Three net poles meet at the back of a table tennis robot's base. This part holds them there from behind. Datum: centreline x = 0, table height z = 0; y = 0 is the plane of the poles' rear sides, with y pointing away from the base.

- Two side poles, 12 mm thick, swing on 5 mm pins at (±32, -32). The pins come from the base, end at y = 5 and need their outer ends supported.
- The side poles swing from 37° to 91° above the horizontal.
- Posts of the base end at y = 0: at (±74.3, -13.3), with holes for 3.5 mm screws, and at (±21.1, -8.2).
- A fixed upright pole, 12 mm thick, runs from z = -108 up along x = 0. Screws of 3.5 mm can pass it at z = -20 and -95.
- Loads: 5 N at a side pole's tip, 910 mm from its pin, and 5 N at the upright's top, z = 760, forward or back.
- Yearly need: 15,000.

The cover closes the pins' second bearing and keeps the poles from levering backward. I mould it in ABS as a 2.5 mm plate with a rim that stands out to 7 mm all round, which stiffens it without a thick section.

A side pole pushed at its tip bears on the cover's upper outer corner, about 57 mm along from the pin: 5 x 910 / 57 = 80 N. So the plate reaches x = ±84, and a screw into each outer post sits 16 mm from that spot.

Bosses over the pins have blind holes of about 5.1 mm, down to y = 5.2, which cover the pins' ends and trap them.

Under a flat plate the side poles would have no play: they would fill the 12 mm between the base's seats at y = -12 and the plate, so their paint alone would make them bind. So the cover's inner face is sunk 0.3 mm where the side poles and their tails sweep, which leaves the plate 2.2 mm thick there; it stays flat on the posts and the upright.

For the upright, 5 N at the top gives 5 x 855 / 75 = 57 N at its screws. Small saddles, 1.6 mm high, flank it at both screws, so it can't roll sideways as they tighten. Below the side poles the outline narrows to follow the upright's foot.

The model, in build123d:

```python
"""Hub cover. The datum's y = 0 is y = 286 here (HUB_Y); x and z are the same, and the player is toward -y."""

from math import acos, cos, radians, sin, tan
from build123d import *

DRAFT = 0.6


def slope(depth, angle=DRAFT):
    return depth * tan(radians(angle))


def polar(r, angle, centre=(0, 0)):
    return centre[0] + r * cos(radians(angle)), centre[1] + r * sin(radians(angle))


def both(*spots):
    """The spots and their mirror images across the middle."""
    return [(s * u, v) for u, v in spots for s in (1, -1)]


TABLE = 200  # playing surface above the base's feet
WALL = 2.5
COVE, SMALL_COVE, RIB_COVE = WALL / 2, 1, 0.6  # inside corners of the mouldings: between walls, between thinner ones, at the roots of ribs
CLEAR = {2.2: 2.5, 2.9: 3.2, 3.5: 3.9}
RIM_Z = 3
TUBE = 12
POLE_Y = 280
POLE_PIVOT = (32, -32)
POLE_RISE, POLE_FOLD, POLE_TAIL = 37, 54, 10  # a side pole's lowest angle, its swing and its length below the pin
POLE_PIN = 5
POLE_PLAY, POLE_STRIP = 0.3, 4  # the inner face is sunk so deep, and so far to each side of a side pole's axis
CENTRE_FOOT = -108
CENTRE_SCREWS = [(0, -20), (0, -95)]
STOP_POST, SADDLE = 9, 1.6
LOW_POST = polar((TUBE + STOP_POST) / 2, POLE_RISE - 90, polar(45, POLE_RISE, POLE_PIVOT))
HUB_Y = POLE_Y + TUBE / 2


def level(z):
    """Sketch plane (x, y) at a height; depth runs up."""
    return Plane.XY.offset(z)


def front(y):
    """Sketch plane (x, z); depth runs toward the player."""
    return Plane.XZ.offset(-y)


def outline(*corners):
    """A face through corners (u, v) or (u, v, radius)."""
    ends = []
    for before, corner, after in zip(corners[-1:] + corners[:-1], corners, corners[1:] + corners[:1]):
        at, radius = Vector(*corner[:2]), sum(corner[2:])
        a, b = (Vector(*before[:2]) - at).normalized(), (Vector(*after[:2]) - at).normalized()
        half = acos(a.dot(b)) / 2
        run = radius / tan(half)
        ends.append((at + a * run, at + (a + b).normalized() * (radius / sin(half) - radius) if radius else None, at + b * run))
    edges = []
    for (start, middle, end), following in zip(ends, ends[1:] + ends[:1]):
        if middle is not None:
            edges.append(Edge.make_three_point_arc(start, middle, end))
        if (following[0] - end).length > 1e-6:
            edges.append(Edge.make_line(end, following[0]))
    face = Face(Wire(edges))
    return face if face.normal_at().Z > 0 else -face


def symmetric(*half):
    """An outline from its right half."""
    return outline(*half, *[(-c[0], *c[1:]) for c in reversed(half) if c[0]])


def rect(u0, u1, v0, v1, r=0):
    return outline((u0, v0, r), (u1, v0, r), (u1, v1, r), (u0, v1, r))


def prism(plane, face, depth, draft=0):
    """The face extruded from the plane; with draft it narrows on its way."""
    solid = Solid.extrude(face.face(), (0, 0, depth))
    if draft:
        walls = [f for f in solid.faces() if abs(f.normal_at().Z) < 0.5]
        solid = solid.draft(walls, Plane.XY, draft if depth > 0 else -draft)
    return solid.moved(plane.location)


def pad(plane, face, depth, draft=0):
    add(prism(plane, face, depth, draft))


def cone(plane, spot, d, depth, draft=0):
    seat = Plane(plane.from_local_coords((*spot, 0)), plane.x_dir, plane.z_dir * (1 if depth > 0 else -1))
    return Solid.make_cone(d / 2, d / 2 - slope(abs(depth), draft), abs(depth), seat) if draft else Solid.make_cylinder(d / 2, abs(depth), seat)


def posts(plane, spots, d, depth, radius=RIB_COVE):
    """Drafted bosses that stand on the plane, d across at the root, with a cove round each."""
    toe = d / 2 + radius
    post = turned((0, -0.5), (toe, -0.5), (toe, 0), (d / 2, 0, radius), (d / 2 - slope(abs(depth)), abs(depth)), (0, abs(depth)))
    add([Plane(plane.from_local_coords((*spot, 0)), plane.x_dir, plane.z_dir * (1 if depth > 0 else -1)) * post for spot in spots])


def holes(plane, spots, d, depth, draft=0, lead=0):
    """Round holes from the plane, with a lead-in chamfer."""
    for spot in spots:
        add(cone(plane, spot, d, depth, draft), mode=Mode.SUBTRACT)
        if lead:
            add(cone(plane, spot, d + 2 * lead, 1.5 * lead * (1 if depth > 0 else -1), 45), mode=Mode.SUBTRACT)


def turned(*profile, axis=Axis.Z, arc=360):
    """A solid of revolution from corners (radius, place along the axis)."""
    plane = Plane.XY if axis == Axis.Y else Plane.XZ
    return Solid.revolve(outline(*profile).moved(plane.location), arc, axis)


def rounded(solid, edges, radius):
    return solid.fillet(radius, list(edges))


def edges_in(plane, solid):
    return [e for e in solid.edges() if all(abs(plane.to_local_coords(e @ t).Z) < 1e-4 for t in (0, 0.5, 1))]


def dish(plane, face, depth, radius=COVE):
    """The room of a drafted pocket whose floor lies in the plane and is rounded into its walls."""
    room = prism(plane, face, depth, -DRAFT)
    return rounded(room, edges_in(plane, room), radius)


face = lambda inset: symmetric((LOW_POST[0] + 10 - inset, RIM_Z - inset, 9 - inset), (LOW_POST[0] + 10 - inset, -38 + inset / 2, 14 - inset), (16 - inset / 2, CENTRE_FOOT - 2 + inset, 14 - inset))
with BuildPart() as cover:
    pad(front(HUB_Y), face(0), -7, DRAFT)
    add(dish(front(HUB_Y + WALL), face(2.2), -5, SMALL_COVE), mode=Mode.SUBTRACT)
    posts(front(HUB_Y + WALL), both(POLE_PIVOT), 10, -4.5)
    # the side poles sweep over a sunk face, or their paint would make them bind; the posts' seats stay flat
    low, high = polar(POLE_STRIP, POLE_RISE - 90, POLE_PIVOT), polar(POLE_STRIP, POLE_RISE + POLE_FOLD + 90, POLE_PIVOT)
    sweep = [low, polar(80, POLE_RISE, low), polar(80, POLE_RISE + POLE_FOLD, high), high]
    for s in (1, -1):
        add(prism(front(HUB_Y), outline(*[(s * x, z) for x, z in sweep]), -POLE_PLAY), mode=Mode.SUBTRACT)
    holes(front(HUB_Y), both(POLE_PIVOT), 2 * (POLE_TAIL + 2), -POLE_PLAY)  # for the poles' tails
    holes(front(HUB_Y + POLE_PLAY), both(POLE_PIVOT), POLE_PIN + 0.1, POLE_PLAY - 5.2, DRAFT, lead=0.3)
    for _, z in CENTRE_SCREWS:  # a saddle for the centre pole
        for s in (1, -1):
            add(prism(front(HUB_Y), rect(s * 2.2, s * 5.2, z - 5, z + 5), SADDLE) - cone(level(RIM_Z), (0, POLE_Y), TUBE, -TABLE))
    holes(front(HUB_Y), both(LOW_POST) + CENTRE_SCREWS, CLEAR[3.5], -WALL)

result = cover.part
```
